An underwater lamp throws too much of its light against its own wall; a part is wanted that turns this light forward. It sits dry in a 22 mm bore, between a glass window and a 20 mm LED plate 9 mm behind it. The LED's dome in the middle is 13 mm wide and 4 mm high. The lamp takes 10 W, and the part must stay put without screws and not press on the glass. Each vehicle has two lamps, so 400 are needed a year.

A straight cone is enough here, since the lamp should flood the scene and not throw a narrow beam. It opens from 14 mm at the LED, 0.5 mm clear of the dome all round, to 20.6 mm at the window. That is 20.6° to the axis, so a ray that leaves the LED at 60° goes out at about 60 − 41 = 19°.

The outside is 21.8 mm, which centres the ring in the bore with 0.1 mm of play. Its length of 8.8 mm fills the gap between LED plate and glass but for 0.2 mm. It can travel no further, and it isn't clamped against the window.

Turned from 6061 bar and polished, the metal is its own mirror and doesn't mind the LED's heat. The front rim is 0.6 mm thick, which a lathe cuts safely, because the wall thickens steadily toward the LED.

The model, in CadQuery:

```python
"""Reflector. z = 0 is the outer face of the 3 mm glass; z points forward, out of the lamp."""

import cadquery as cq

LAMP = dict(thick=3, room=22)
LED_TOP = -12

REFLECTOR_RIM = -LAMP["thick"] - 0.2
REFLECTOR_INSIDE = [(LAMP["room"] / 2 - 0.7, REFLECTOR_RIM), (7, LED_TOP)]
REFLECTOR_D = LAMP["room"] - 0.2

result = (
    cq.Workplane("XZ")
    .polyline([*REFLECTOR_INSIDE, (REFLECTOR_D / 2, LED_TOP), (REFLECTOR_D / 2, REFLECTOR_RIM)])
    .close()
    .revolve(360, (0, 0, 0), (0, 1, 0))
)
```
